The control housing of a benchtop centrifuge sits on a steel front panel, 2 mm thick, which is upright below and leans back at 45 degrees above a crease. Datum: your centreline on that crease; y runs up the slope.

You carry the control board, its face 8.5 mm behind the slope's surface, with screw holes at (±84, 61), (±84, 10) and (±16, -18). Through your face come a 114 x 33 mm display centred at y 36, 12 mm keys at (-84, 35), (84, 47) and (84, 23), and a 6 mm knob shaft in a 7 mm bush at y -30. The panel offers 7 mm holes at (±116, 16) and (±116, 78). For the board it is open over x ±102, from 24 mm below the crease up to y 84.

Four rows of air slots in the upright panel, 225 mm wide and centred 123 mm below the crease, must still draw air. Stay within 300 mm of width. A 0.5 mm foil will cover the face, and a separate 1 mm floor, glued in, will close your part from below to keep fingers out. Mains parts are behind, so your part must resist fire. 800 a year.

The knob sits below the crease, where the panel has already turned upright. So the face carries on along the slope past it and runs into a bowed apron, which stands 32 mm out in the middle and 6 mm at the sides.

The console is flame-retardant ABS, injection moulded with a 2.5 mm wall, 260 mm wide at the face and about 264 mm at the foot. It leaves the mould square to the slope, so openings and bosses need no slides, and the sides have 1 degree of draft. Radii of 1.25 mm ease the inside corners.

Ten bosses grow from the back of the face. Six reach the board at 8.5 mm depth. Four stand in the panel's 7 mm holes; they are 6 mm thick, so the moulding may shrink a little and still fit. All have pilot holes for tapping screws.

The apron covers the air slots, so 92 holes of 3 mm let air through. They lie at 45 degrees to the mould's pull and are drilled in a jig. A recess 0.5 mm deep sets the foil flush.

The model, in build123d:

```python
"""Console."""

from build123d import *

DOWN = (0, 0, -1)
RIGHT = (1, 0, 0)
CUT = Mode.SUBTRACT
WIDTH, DEPTH, HEIGHT = 630, 575, 355
SHEET = 2
CREASE_Z = 207
SLOPE = Plane((0, 0, CREASE_Z), x_dir=RIGHT, z_dir=(0, -1, 1))
CROWN_FROM, CROWN_TO = 117, 255
VENT_ROW = 11.5
VENT_Z = 84
CONSOLE_X, CONSOLE_W, CONSOLE_TOP, CONSOLE_FOOT, CONSOLE_FACE, CONSOLE_WALL = 137, 262, 92, 57, 6, 2.5
CONSOLE = SLOPE.location * Pos(CONSOLE_X, 0)
UPRIGHT = Rot(-45, 0, 0)  # the housing's axes, as seen from the console
BOW_EDGE, BOW, DOT_D, DOTS, DOT_PITCH = 6, 32, 3, 23, 11
DOT_PLACES = [(p.position.X, p.position.Y + VENT_Z - CREASE_Z) for p in GridLocations(DOT_PITCH, VENT_ROW, DOTS, 4)]
BOW_R = ((CONSOLE_W / 2) ** 2 + (BOW - BOW_EDGE) ** 2) / (2 * (BOW - BOW_EDGE))
FASCIA, FASCIA_T = (224, 80, 0, -31), 0.5  # width, top, lower corners, lowest point
DISPLAY_Y, DISPLAY_VIEW = 36, (114, 33)
KEYS = [(-84, 35), (84, 47), (84, 23)]
KEY_D = 12
KNOB_Y = -30
CONSOLE_BOSSES = [(x, y) for x in (-116, 116) for y in (16, 78)]
BOARD_BOSSES = [(side * x, y) for side in (-1, 1) for x, y in ((84, 61), (84, 10), (16, -18))]
BOARD_Z = -8.5


def block(x, y, z):
    """A box between three pairs of limits."""
    return Solid.make_box(x[1] - x[0], y[1] - y[0], z[1] - z[0], Plane((x[0], y[0], z[0])))


def rods(d, z0, z1, points=((0, 0),), plane=Plane.XY, d1=None):
    """Cylinders, or cones from d to d1, that stand square to a plane at points of it."""
    seats = [Plane(plane.from_local_coords((x, y, z0)), plane.x_dir, plane.z_dir) for x, y, *_ in points]
    return [Solid.make_cone(d / 2, d1 / 2, z1 - z0, s) if d1 else Solid.make_cylinder(d / 2, z1 - z0, s) for s in seats]


def silhouette():
    """The housing's side view, across its whole width."""
    nose = (CROWN_FROM, CREASE_Z + CROWN_FROM)
    with BuildPart() as body:
        with BuildSketch(Plane.YZ):
            with BuildLine():
                Polyline(nose, (0, CREASE_Z), (0, 0), (DEPTH, 0), (DEPTH, HEIGHT), (CROWN_TO, HEIGHT))
                TangentArc((CROWN_TO, HEIGHT), nose, tangent=(-1, 0))
            make_face()
        extrude(amount=WIDTH, both=True)
    return body.part


def shield(width, top, side, low, grow=0):
    """A field with straight top and sides and a bowed lower edge."""
    x = width / 2 + grow
    with BuildSketch() as field:
        with BuildLine():
            Polyline((x, side - grow), (x, top + grow), (-x, top + grow), (-x, side - grow))
            ThreePointArc((-x, side - grow), (0, low - grow), (x, side - grow))
        make_face()
        fillet(field.vertices(), 2 + grow)
    return field.face()


def console_form(inset=0):
    """The console's outside, or its room inside: a flat slope that runs into a bowed apron."""
    with BuildPart() as form:
        with BuildSketch(Plane.XY.offset(CONSOLE_FACE - inset)):
            with Locations((0, CONSOLE_TOP - inset - 150)):
                RectangleRounded(CONSOLE_W - 2 - 2 * inset, 300, 4 - inset)
        extrude(amount=-140, taper=-1)
        add(UPRIGHT * rods(2 * (BOW_R - inset), -300, 300, [(0, BOW_R - BOW)])[0], mode=Mode.INTERSECT)
        if inset:  # the inside corners, round the slope and down the apron
            corners = form.edges().filter_by(GeomType.ELLIPSE).group_by(Axis.Z)[1] + form.edges().group_by(Axis.Z)[-1]
            fillet(corners, CONSOLE_WALL / 2)
    return form.part


def console_openings():
    under = CONSOLE_FACE - CONSOLE_WALL
    view = Pos(0, DISPLAY_Y) * block(*[(-size / 2, size / 2) for size in DISPLAY_VIEW], (under, CONSOLE_FACE))
    return [view, *rods(KEY_D + 0.5, under, CONSOLE_FACE, KEYS), *rods(7.6, under, CONSOLE_FACE, [(0, KNOB_Y)])]


def console_shell():
    under = CONSOLE_FACE - CONSOLE_WALL
    with BuildPart() as console:
        add(console_form())
        add(console_form(CONSOLE_WALL), mode=CUT)
        add(CONSOLE.inverse() * silhouette(), mode=CUT)
        split(bisect_by=Plane(UPRIGHT).offset(CONSOLE_FOOT - CREASE_Z))
        extrude(Pos(0, 0, CONSOLE_FACE) * shield(*FASCIA, 0.3), FASCIA_T, dir=DOWN, mode=CUT)
        add(console_openings(), mode=CUT)
        for z, points in ((-SHEET, CONSOLE_BOSSES), (BOARD_Z, BOARD_BOSSES)):
            add(rods(6, z, under, points, d1=6.3))
            add(rods(2.4, z, under + 0.7, points, d1=2.15), mode=CUT)
    return console.part


result = console_shell() - [UPRIGHT * dot for dot in rods(DOT_D, 0, 2 * BOW, DOT_PLACES, Plane.XZ)]
```
